This is half the skin of a flooded underwater vehicle. Coordinates are x aft, y to starboard, z up from the floor, in mm.

- It meets its mirror image at y = 0 and covers foam out to y = 134.
- M3 screws enter frame tabs from above at (-214, 73, 287.5), (-151, 105, 288.5), (60, 80, 291), (128, 105, 282.5), (180, 74, 281.5), and from below at (-151, 105, 148), (10, 105, 148), (110, 105, 149).
- Thruster arms with 42 mm feet reach in to (-207, 83, 239), (-76, 108, 180), (171, 86, 202).
- It clears 113 mm thrusters with outlets at (-208, 231, 197), blowing aft, 41° outboard and 19° down, (11, 188, 240), blowing aft and 39° up, and (168, 237, 229), blowing forward, 41° outboard and 19° up.
- A 130 mm hull at z = 93 enters from below. Frames rise through the top within y = 50, into a top housing, and their 10 mm legs pass the keel at x = -154 and 60, out to y = 85.
- A 56 mm camera looks out through the keel at x = -278, 45° forward and down. The nose is open at x = -298, where a separate face meets it.
- A 17 mm cable hole lies at (274, 74, 208).
- 150 a year.

Water fills both sides, so the skin carries only knocks, and a 2.5 mm wall of PC-ABS will do. Its double curves, screw wells and windows come out of one mould that opens across the vehicle. Crown and keel fall away outboard by 1.5° for this, the ends by 1.3° to 1.5°, and the arm windows widen inboard for the core.

The body is 143 mm wide at its fullest, which covers the foam. The middle thruster reaches in to about y = 132, so the flank is hollowed along its jet; a second hollow clears the front one. A blister covers the rear arm.

Top and keel are open for the frames and the hull. Pads inside seat on the eight tabs. The screws sit in wells with a 1.8 mm floor, and their holes are 4 mm wide, which takes up the moulding's scatter in length. The wells point up and down, so the tool needs a slide for each way.

A 1.5 mm cove fills the corner where the nose leaves the shoulder, so that no notch starts a crack.

CAD program (build123d, mm):

```python
"""Starboard shell."""

import functools
import math
from bisect import bisect
from collections import namedtuple
from itertools import accumulate
from build123d import *

SIDES = (-1, 1)  # port, starboard
THRUSTERS = {"front": ((-208, -231, 197), -41, -19), "middle": ((11, -188, 240), 0, 39), "rear": ((168, -237, 229), -139, 19)}
LUG_Z = -105
ARM_T = 8
CORNER_ARM = 112
PLUG_HOLE_D = 14
WIDEST_Z, SHELL_WALL, SHELL_DRAFT, SEAM_GAP = 195, 2.5, 1.5, 0.3
BODY_ROWS = [(*row, WIDEST_Z) for row in (
    (-268, 90, 157, 273, 5, 3.5), (-259, 101, 149, 282, 5, 3.5), (-235, 116, 142, 290, 5.5, 3.5), (-200, 133, 136, 297, 5.5, 3.5), (-150, 143, 134, 300, 5.5, 3.5),
    (-60, 143, 134, 300, 6, 3.5), (60, 143, 134, 298, 6, 3.5), (150, 137, 136, 293, 5, 3.5), (212, 117, 143, 285, 4, 3.2), (257, 89, 152, 274, 3.2, 2.8),
    (284, 67, 161, 259, 2.7, 2.6), (301, 46, 169, 242, 2.4, 2.4), (312, 25, 178, 224, 2.3, 2.3))]
NOSE_X = -298
NOSE_FULLNESS = (4.5, 4.5, 208)
NOSE_ROWS = [(*row, *NOSE_FULLNESS) for row in ((NOSE_X, 73, 146, 269), (-280, 74, 146, 276), (-250, 76, 146, 282))]
HOLLOWS = [((-185, -264, 113), (175, -260, 354), (127, 134, 140, 134, 145, 147, 148)), ((-320, -132, 236), (-135, -196, 150), (42, 56, 60))]
HOLLOW_BLENDS = (12, 8)
NOSE_BLEND = 1.5  # where the nose leaves the shoulder, so that no notch starts a crack
FAIRING_AT, FAIRING_SIZE = (192, -92, 226), (52, 36)  # the blister over each rear arm
ARM_WINDOWS = [[(-213, 210), (-259, 224.5), (-243.5, 267.5), (-206.5, 253)], [(-79, 149), (-107, 183.5), (-72.5, 211.5), (-44.5, 177)], [(213.5, 174), (171.5, 188.5), (187.5, 231), (232.5, 216.5)]]  # x, z
HATCH, HATCH_PAST = (-239, 60, 208, 52), 4  # opening in the shell under the top housing; its axis lies past the seam, so that its ends have draft
HANDLE_SPAN = 120
PLATE_Y = 108
PLATE_T = 6
FACET_PAST_ARM = 32
SADDLE_X = (-154, HANDLE_SPAN / 2)
SHOULDER_TOP = 276
UPPER_TABS = [(-214, 287.5), (-151, 288.5), (128, 282.5), (180, 281.5)]
LOWER_TABS = [(-151, 148), (10, 148), (110, 149)]
SADDLE_TAB = (80, 291)
CAMERA_WELL_X = -268
HULL_Z = 93
FRONT_FACE = -175
RAIL_Y = 77
Via = namedtuple("Via", "x y")  # a point that an arc between its two neighbours passes through
X, Y, Z = Vector(1, 0, 0), Vector(0, 1, 0), Vector(0, 0, 1)


def outline(points, plane=Plane.XY):
    """A face through corners (x, y). A third number rounds the corner, or chamfers it if negative."""
    path = []
    for k, point in enumerate(points):
        here = Vector(*point[:2])
        if len(point) == 2:
            path.append((here, isinstance(point, Via)))
            continue
        back, on = ((Vector(*points[(k + step) % len(points)][:2]) - here).normalized() for step in (-1, 1))
        half = math.radians(back.get_angle(on)) / 2
        leg = point[2] / math.tan(half) if point[2] > 0 else -point[2]
        crown = [(here + (back + on).normalized() * point[2] * (1 / math.sin(half) - 1), True)] if point[2] > 0 else []
        path += [(here + back * leg, False), *crown, (here + on * leg, False)]
    path = [(plane.from_local_coords(at), via) for at, via in path]
    edges = []
    for k, (at, via) in enumerate(path):
        (after, arc), beyond = path[(k + 1) % len(path)], path[(k + 2) % len(path)][0]
        if not via and (after - at).length > 1e-6:
            edges.append(Edge.make_three_point_arc(at, after, beyond) if arc else Edge.make_line(at, after))
    return Face(Wire(edges))


def half_section(*points):
    """The half section (r, z) of a piece that is turned about z."""
    return outline(points, Plane.XZ)


def pear(front, front_r, rear, rear_r, less=0):
    """Two round ends on the x axis and their tangents, drawn in by less."""
    a, b = front + front_r, rear - rear_r
    lean = (front_r - rear_r) / (b - a)
    flank = lambda x, r, side: (x + (r - less) * lean, side * (r - less) * math.sqrt(1 - lean ** 2))
    return [flank(a, front_r, 1), Via(front + less, 0), flank(a, front_r, -1), flank(b, rear_r, -1), Via(rear - less, 0), flank(b, rear_r, 1)]


def polar(r, degrees):
    return r * math.cos(math.radians(degrees)), r * math.sin(math.radians(degrees))


def facing(at, way, across=None):
    """The place whose z points that way."""
    return Plane(at, x_dir=across, z_dir=way).location


def flank(row, draft, past):
    """The port half of the outline across x, from past the crown round to past the keel. With draft, crown, keel and ends all fall away outboard."""
    x, half, low, high, upper, lower, mid = row
    lean, fine = math.tan(math.radians(draft)), []
    sweep = lean * x / BODY_ROWS[-1][0]
    for k in range(401):
        turn, (rise, power) = k * math.pi / 400, (high - mid, upper) if k <= 200 else (low - mid, lower)
        out, up = (half + past) * round(math.sin(turn), 9) ** (2 / power) - past, abs(round(math.cos(turn), 9)) ** (2 / power)
        fine.append(Vector(x - sweep * out, -out, mid + (rise - math.copysign(lean, rise) * out) * up))
    run = [0, *accumulate((b - a).length for a, b in zip(fine, fine[1:]))]
    spots = [(bisect(run, s := run[-1] * k / 20) - 1, s) for k in range(1, 20)]
    points = [fine[0], *(fine[i] + (fine[i + 1] - fine[i]) * ((s - run[i]) / (run[i + 1] - run[i])) for i, s in spots), fine[-1]]
    ways = [Vector(way * sweep, way, -lean).normalized() * (run[-1] / 20) for way in SIDES]
    return Edge.make_spline(points, ways, parameters=list(range(21)), scale=False)


def even(rows):
    """Rows at even steps, on curves that pass through the given ones and never overshoot them."""
    steps = [math.hypot(b[0] - a[0], max(abs(v - u) for u, v in zip(a[1:4], b[1:4]))) for a, b in zip(rows, rows[1:])]
    rates = [[(v - u) / h for u, v in zip(a, b)] for a, b, h in zip(rows, rows[1:], steps)]
    slopes = [rates[0], *([2 * p * q / (p + q) if p * q > 0 else 0 for p, q in zip(a, b)] for a, b in zip(rates, rates[1:])), rates[-1]]
    out, count = [], min(max(round(sum(steps) / 15), 12), 40)
    for i in range(count):
        s, k = i * sum(steps) / (count - 1), 0
        while k < len(steps) - 1 and s > steps[k]:
            s, k = s - steps[k], k + 1
        t, h = s / steps[k], steps[k]
        out.append([(1 + 2 * t) * (1 - t) ** 2 * a + t * (1 - t) ** 2 * h * p + t * t * (3 - 2 * t) * b + t * t * (t - 1) * h * q for a, b, p, q in zip(rows[k], rows[k + 1], slopes[k], slopes[k + 1])])
    return out


def inside(rows, wall, ends):
    """The rows of the room within a wall; ends: how far its first and last row move along x."""
    near = [(rows[max(k - 1, 0)], rows[min(k + 1, len(rows) - 1)]) for k in range(len(rows))]
    shifts = [ends[0], *[0] * (len(rows) - 2), ends[1]]
    return [(row[0] + shift, *(row[i] + way * wall * math.hypot(1, (b[i] - a[i]) / (b[0] - a[0])) for i, way in ((1, -1), (2, 1), (3, -1))), *row[4:])
            for row, (a, b), shift in zip(rows, near, shifts)]


def port_side(y):
    return Solid.make_box(800, 300, 500, Plane((-400, y - 300, 0)))


def half_body(rows, to=0):
    """A smooth solid through the rows, to port of y = to, drafted for a mould that opens across the vehicle."""
    flanks = [flank(row, SHELL_DRAFT, 2) for row in even(rows)]
    return Solid.make_loft([Wire([edge, Edge.make_line(edge @ 1, edge @ 0)]) for edge in flanks]) & port_side(to)


def thruster_plane(station, side):
    (x, y, z), bearing, rise = THRUSTERS[station]
    flat, up = polar(1, rise)
    ahead, across = polar(1, bearing)
    way = Vector(flat * ahead, -side * flat * across, up)
    inboard = way.cross(Z).normalized()
    return Plane((x, -side * y, z), x_dir=inboard * (-side * math.copysign(1, inboard.Y)), z_dir=way)


def arm_plane(station, side):
    """At the lug, with y up."""
    pod = thruster_plane(station, side)
    return Plane(pod.from_local_coords((0, 0, LUG_Z)), x_dir=pod.x_dir, z_dir=pod.z_dir * math.copysign(1, pod.y_dir.Z))


Facet = namedtuple("Facet", "corner way inward length angle")


def facet(station, side):
    """The bent end of a side plate that a corner arm stands on."""
    plane = arm_plane(station, side)
    foot = plane.from_local_coords((CORNER_ARM, ARM_T, 0))
    way = plane.x_dir.cross(Z)
    way *= -side * math.copysign(1, way.Y)
    run = (PLATE_Y - abs(foot.Y)) / abs(way.Y)
    return Facet(Vector(foot.X, foot.Y) - way * run, way, plane.x_dir, run + FACET_PAST_ARM, math.degrees(math.asin(abs(way.Y))))


def plate_middle(x, side):
    """Where the middle of a side plate's thickness lies at x."""
    y = PLATE_Y - PLATE_T / 2
    for end in (facet("front", side), facet("rear", side)):
        start = end.corner + end.inward * PLATE_T / 2
        y = min(y, abs(start.Y) - abs(end.way.Y) * (x - start.X) / end.way.X)
    return x, side * y


def shell_screws(side):
    """The face of each tab of the frame, and the way out of it."""
    return [*((Vector(*plate_middle(x, side), z), way) for tabs, way in ((UPPER_TABS, Z), (LOWER_TABS, -Z)) for x, z in tabs), (Vector(SADDLE_X[1], side * SADDLE_TAB[0], SADDLE_TAB[1]), Z)]


LEG_Y = RAIL_Y + 8


def hollow(start, end, radii, more=0):
    """A swept-out room about the line from start to end; its seam lies outboard, clear of the shell."""
    way = Vector(end) - Vector(start)
    flank = Edge.make_spline([(r + more, 0, way.length * k / (len(radii) - 1)) for k, r in enumerate(radii)])
    ends = Wire.make_polygon([flank @ 1, (0, 0, way.length), (0, 0, 0), flank @ 0], close=False)
    return Solid.revolve(Face(Wire([flank, *ends.edges()])), 360, Axis.Z).moved(facing(start, way, way.cross(way.cross(Y))))


def fairing(less):
    length, r = (size - less for size in FAIRING_SIZE)
    flank = Edge.make_ellipse(length, r, Plane.XY, 0, 180)
    return Solid.revolve(Face(Wire([flank, Edge.make_line(flank @ 1, flank @ 0)])), 360, Axis.X).moved(Pos(*FAIRING_AT))


def nose_blend(body, steps=24):
    """A cove in the corner between the nose and the shoulder's tip; it sinks into the wall at both ends, where the step runs out."""
    tip = body.faces().filter_by(GeomType.PLANE).sort_by(Axis.X)[1]
    corner, r, sections = tip.edges().sort_by(SortBy.LENGTH)[0], NOSE_BLEND, []
    for k in range(steps + 1):
        t, sunk = (k + 0.5) / (steps + 1), 0.05 + 0.6 * (2 * k / steps - 1) ** 12
        out = (corner % t).cross(X).normalized()
        out *= -math.copysign(1, out.Y)
        plane = Plane(corner @ t + (X - out) * sunk, x_dir=out, z_dir=X.cross(out))
        sections.append(outline([(r, 0), Via(0.3 * r, 0.3 * r), (0, r), (-r / 2, -r / 2)], plane).outer_wire())
    return Solid.make_loft(sections)


@functools.cache
def skin(wall=0):
    """The port shell's outer shape or, with a wall, the room inside it."""
    to = 0.5 if wall else -SEAM_GAP / 2
    main, nose = (half_body(inside(rows, wall, ends) if wall else rows, to) for rows, ends in ((BODY_ROWS, (wall, -wall)), (NOSE_ROWS, (-1, 1))))
    with BuildPart() as body:
        add(main)
        for room, blend in zip(HOLLOWS, HOLLOW_BLENDS):
            add(hollow(*room, wall), mode=Mode.SUBTRACT)
            fillet(body.faces().filter_by(GeomType.REVOLUTION).sort_by(Axis.X)[0].edges(), blend - wall)
    whole = body.part.fuse(fairing(wall)).fuse(nose)
    return whole if wall else whole.fuse(nose_blend(whole))


WELL_FLOOR, WELL_D, WELL_HOLE_D = 1.8, 6.6, 4  # the wide holes for the M3 screws take up the moulding's scatter in length
LEAD_EXIT, LEAD_EXIT_D = (274, -88, 208), PLUG_HOLE_D + 2
KEEL = [(-330, 28), (CAMERA_WELL_X - 8, 30.5, 20), (CAMERA_WELL_X + 33, 30.5, 2), (-228, 76, 8), (FRONT_FACE, 76, 4), (FRONT_FACE + 2, 58, 2),
        *(p for x in SADDLE_X for p in ((x - 8, 58, 1), (x - 6, LEG_Y + 2, 1), (x + 6, LEG_Y + 2, 1), (x + 8, 58, 1))), (150, 57, 50), (212, 49, 50), (262, 35, 30), (294, 0)]


def hatch_opening():
    return Solid.extrude(outline(pear(*HATCH), Plane((0, HATCH_PAST, SHOULDER_TOP - 6), x_dir=X, z_dir=Z)), Z * 60)


def keel_opening():
    return Solid.extrude(outline([*((x, -y, *r) for x, y, *r in KEEL), (KEEL[-1][0], 5), (KEEL[0][0], 5)], Plane.XY.offset(HULL_Z)), Z * 78)


def arm_window(corners):
    """Widens inboard, for the core."""
    middle = sum((Vector(x, 0, z) for x, z in corners), Vector()) / len(corners)
    grown = lambda y, factor: outline([(middle.X + (x - middle.X) * factor, middle.Z + (z - middle.Z) * factor, 3) for x, z in corners], Plane((0, y, 0), x_dir=X, z_dir=-Y))
    return Solid.make_loft([grown(-150, 1).outer_wire(), grown(-85, 1.1).outer_wire()], ruled=True)


def screw_pad(at, way):
    """Runs outboard from the tab into the wall."""
    sections = [Wire.make_polygon([at + Vector(x * half, y, 0) + way * z for x, z in ((-1, drop), (1, drop), (1, 20), (-1, 20))]) for y, half, drop in ((5, 5, 0.15), (-35, 6, -0.45))]
    return Solid.make_loft(sections, ruled=True)


def screw_wells():
    return [Solid.revolve(half_section((0, -1), (WELL_HOLE_D / 2, -1), (WELL_HOLE_D / 2, WELL_FLOOR), (WELL_D / 2, WELL_FLOOR), (WELL_D / 2 + 1, 60), (0, 60)), 360, Axis.Z).moved(facing(at, way))
            for at, way in shell_screws(-1)]


@functools.cache
def shell_room():
    """All that the mould's core takes out of the port shell."""
    with BuildPart() as room:
        add(skin(SHELL_WALL))
        add([screw_pad(*seat) for seat in shell_screws(-1)], mode=Mode.SUBTRACT)
        add(hatch_opening())
        add(keel_opening())
        add([arm_window(corners) for corners in ARM_WINDOWS])
        add(Solid.make_cone(LEAD_EXIT_D / 2 + 1, LEAD_EXIT_D / 2 - 1, 70, Plane(Vector(LEAD_EXIT) + Y * 35, z_dir=-Y)))
    return room.part


@functools.cache
def make_port_shell():
    with BuildPart() as part:
        add(skin())
        add([shell_room(), *screw_wells()], mode=Mode.SUBTRACT)
    return part.part


with BuildPart() as part:
    add(mirror(make_port_shell(), Plane.XZ, mode=Mode.PRIVATE))

result = part.part
```
